Job: spread a clamp screw's push over a door's face without turning with the screw.

Datum: y from the jig's web, x from the fixed wall that the door rests on. The spindle's axis is at y = 17, mid-height. The thickest door's face is at x = 44.45, and the jaw behind the pad at x = 54.5, with a 2.5 mm cove where it meets the web. A 54 mm saw passes at y = 60.3.

The spindle's tip pushes with 1,270 N through a steel washer, 10 x 1 mm, 5.3 bore. A screw draws the pad back: 5 mm shoulder, head 8 x 2.4 mm, head's underside 4.7 mm from the tip. Leave 0.3 mm of end play.

A rubber facing, 1.8 mm thick, is moulded on, 0.8 mm of it sunk. It has six 3 mm pegs with heads 5 x 1.2 mm, ending 3.4 mm behind the pad's face. 30,000 a year.

The web can stop the pad from turning, so one straight edge, 71 mm long, runs 0.5 mm from it. It touches after about a degree. The back of that edge is rounded to 2.5 mm to clear the cove.

The other side is hollowed to a 30 mm radius about the saw's axis, 3 mm clear of it.

I mould it in 30% glass-filled nylon 6, 7 mm thick, which with 1 mm of proud rubber leaves 2 mm for slipping the jig onto the thickest door. The back is cored to a 3.4 mm skin. Two ribs run the long way past the screw's boss, where the bending is greatest, and others cross them.

The washer lies in a 10.2 mm recess and spreads the thrust to about 22 MPa. Between it and the screw head's recess 3.4 mm of nylon remains: with the 1 mm washer that makes 4.4 mm under a 4.7 mm shoulder, so 0.3 mm of play.

CAD program (CadQuery, mm):

```python
"""Clamp pad. Its face lies at z = 0, and x runs along the door."""

import cadquery as cq

BACKSET_SHORT = 60.3
DRAFT = 1
EDGE_R = 0.6
ROOT_R = 1
SHORT_WALL = 45.5
CORNER_R = 2
JAW_COVE = 2.5
SAW_CLEAR_R = 30  # the large saw passes jaw and pad from the far face
SPINDLE_Y = 17
STIFFENER_T = 1.8
PAD_T = 7
PAD_H = 71
PAD_GAP = 0.5
PAD_SKIN, PAD_RIB_PITCH, SPINE_T, SPINE_PITCH = 3.4, 38, 3.4, 7  # the back is cored out between ribs
PAD_BOSS_D, HEAD_RECESS_D, HEAD_RECESS, WASHER_RECESS_D, WASHER_RECESS = 14.5, 8.6, 2.6, 10.2, 1
FACING_BORDER, FACING_START, FACING_SPLIT = 2.5, 4.5, 6
FACING_SUNK, FACING_HOLE_D = 0.8, 11
PEG_D, PEG_HEAD_D, PEG_HEAD_H = 3, 5, 1.2  # headed pegs rivet the rubber through the pad
DIMPLE_Z = 14
PEGS = [(y, side * z) for y, z in ((8, DIMPLE_Z), (8, 28), (36.5, 28)) for side in (1, -1)]
WASHER_BORE = 5.3


def jaw_outline(start, height, inset=0):
    """Outline of the pad, hollowed to clear the large saw. Its corners are sharp."""
    return (
        cq.Sketch()
        .push([((start + SHORT_WALL) / 2, 0)])
        .rect(SHORT_WALL - start - 2 * inset, height - 2 * inset)
        .push([(BACKSET_SHORT, 0)])
        .circle(SAW_CLEAR_R + inset, mode="s")
        .reset()
    )


def from_above(z, x=0, y=0):
    """A level plane that looks down."""
    return cq.Plane(origin=(x, y, z), xDir=(1, 0, 0), normal=(0, 0, -1))


def make_facing_seat():
    """The sunk seat of the rubber facing, parted from the web's side as far as the screw, with its peg holes."""
    outline = (
        jaw_outline(FACING_START - FACING_BORDER, PAD_H, FACING_BORDER)
        .push([(SPINDLE_Y / 2, 0)])
        .rect(SPINDLE_Y, FACING_SPLIT, mode="s")
        .push([(SPINDLE_Y, 0)])
        .circle(FACING_HOLE_D / 2, mode="s")
        .reset()
        .clean()
        .vertices()
        .fillet(ROOT_R)
        .reset()
    )
    seat = cq.Workplane("XY").placeSketch(outline).extrude(FACING_SUNK)
    pegs = cq.Workplane("XY").pushPoints(PEGS).circle(PEG_D / 2).extrude(PAD_SKIN)
    heads = (
        cq.Workplane("XY", origin=(0, 0, PAD_SKIN - PEG_HEAD_H))
        .pushPoints(PEGS)
        .circle(PEG_HEAD_D / 2)
        .extrude(PEG_HEAD_H)
    )
    return seat.union(pegs).union(heads)


outline = jaw_outline(PAD_GAP, PAD_H).vertices(">X").fillet(CORNER_R).reset()
pad = cq.Workplane("XY").placeSketch(outline).extrude(PAD_T, taper=DRAFT)
pad = pad.faces("<Z").edges().fillet(EDGE_R)
# Its back edge clears the cove at the jaw's root
pad = pad.faces(">Z").edges("<X").fillet(JAW_COVE)

cells = (
    jaw_outline(PAD_GAP, PAD_H, PAD_SKIN)
    .push([(SPINDLE_Y, 0)])
    .circle(PAD_BOSS_D / 2, mode="s")
    .push([(SPINDLE_Y - SPINE_PITCH / 2, 0), (SPINDLE_Y + SPINE_PITCH / 2, 0)])
    .rect(SPINE_T, PAD_H, mode="s")
    .push([(SPINDLE_Y, 0)])
    .rect(2 * SHORT_WALL, SPINE_T, mode="s")
    .push([(SPINDLE_Y, -PAD_RIB_PITCH / 2), (SPINDLE_Y, PAD_RIB_PITCH / 2)])
    .rect(2 * SHORT_WALL, STIFFENER_T, mode="s")
    .reset()
    .clean()
    .vertices()
    .fillet(EDGE_R)
    .reset()
)
pad = pad.cut(
    cq.Workplane(from_above(PAD_T)).placeSketch(cells).extrude(PAD_T - PAD_SKIN, taper=DRAFT)
)
pad = pad.cut(make_facing_seat())
pad = pad.cut(
    cq.Workplane("XY", origin=(SPINDLE_Y, 0, 0)).circle(HEAD_RECESS_D / 2).extrude(HEAD_RECESS)
)
pad = pad.copyWorkplane(cq.Workplane("XY", origin=(SPINDLE_Y, 0, PAD_T))).cboreHole(
    WASHER_BORE, WASHER_RECESS_D, WASHER_RECESS
)

result = pad
```
